Lab users lift this lid off by hand, without tools, to change optical filters. The space under it leads to a sensitive light detector, so it must be dark all round when it's back on.

The opening is 80 x 45 mm, in a flat collar 108 x 55 mm and 4.5 mm deep; keep the space below the collar free. On the collar's long centreline, 49 mm either side of the middle, sit two magnets, 6 mm in diameter and 3 mm thick, flush with its top. The same magnets are available for the lid. A soft foam gasket, 90 x 55 mm outside and 2 mm thick, goes between and should end up at 1.4 mm. Lifting should take well under 40 N. We need 800 a year and can't pay for steel moulds.

Without money for steel moulds, I cast the lid in polyurethane and paint it matt black on both sides. It is a 3 mm plate of 108 x 55 mm, matching the collar, and everything draws in one direction.

The lid's magnets sit in seats 1.6 mm deep, so they stand out 1.4 mm. They pull down until they meet the collar's magnets, and that contact sets the gasket at 1.4 mm, a squeeze of 30%. No screw or latch has to be adjusted.

A rim 2 mm thick and 79 x 44 mm outside reaches 4.5 mm down. With the gasket in place it dips 3.1 mm into the opening, where it locates the lid with 0.5 mm of play and blocks the straight path for light. Its lower edge has a 1 mm chamfer to find the opening. A fin 40 mm long, 4 mm thick and 12 mm high gives the fingers a hold.

The model, in CadQuery:

```python
"""Hatch. Lifted off by its fin to change filters. Its rim dips into the opening, and it is drawn down until the magnets meet."""

import cadquery as cq

MAGNET_T = 3
MAGNET_SEAT = 6.1
SQUEEZED_T = 1.4
HATCH_OPENING = (80, 45)
HATCH_SIZE = (108, 55)
HATCH_T = 3
COLLAR_H = 4.5
HATCH_FIN = 12
HATCH_MAGNETS = [(-49, 0), (49, 0)]


length, width = (side - 1 for side in HATCH_OPENING)

plate = cq.Workplane("XY").rect(*HATCH_SIZE).extrude(HATCH_T).edges("|Z").fillet(3)
fin = cq.Workplane("XY").slot2D(40, 4).extrude(HATCH_T + HATCH_FIN)
collar = (
    cq.Workplane("XY")
    .rect(length, width)
    .extrude(-COLLAR_H)
    .faces("<Z")
    .edges()
    .chamfer(1)
    .cut(cq.Workplane("XY").rect(length - 4, width - 4).extrude(-COLLAR_H))
)
magnets = (
    cq.Workplane("XY")
    .pushPoints(HATCH_MAGNETS)
    .circle((MAGNET_SEAT + 0.2) / 2)
    .extrude(MAGNET_T - SQUEEZED_T)
)

result = plate.union(fin).union(collar).cut(magnets)
```
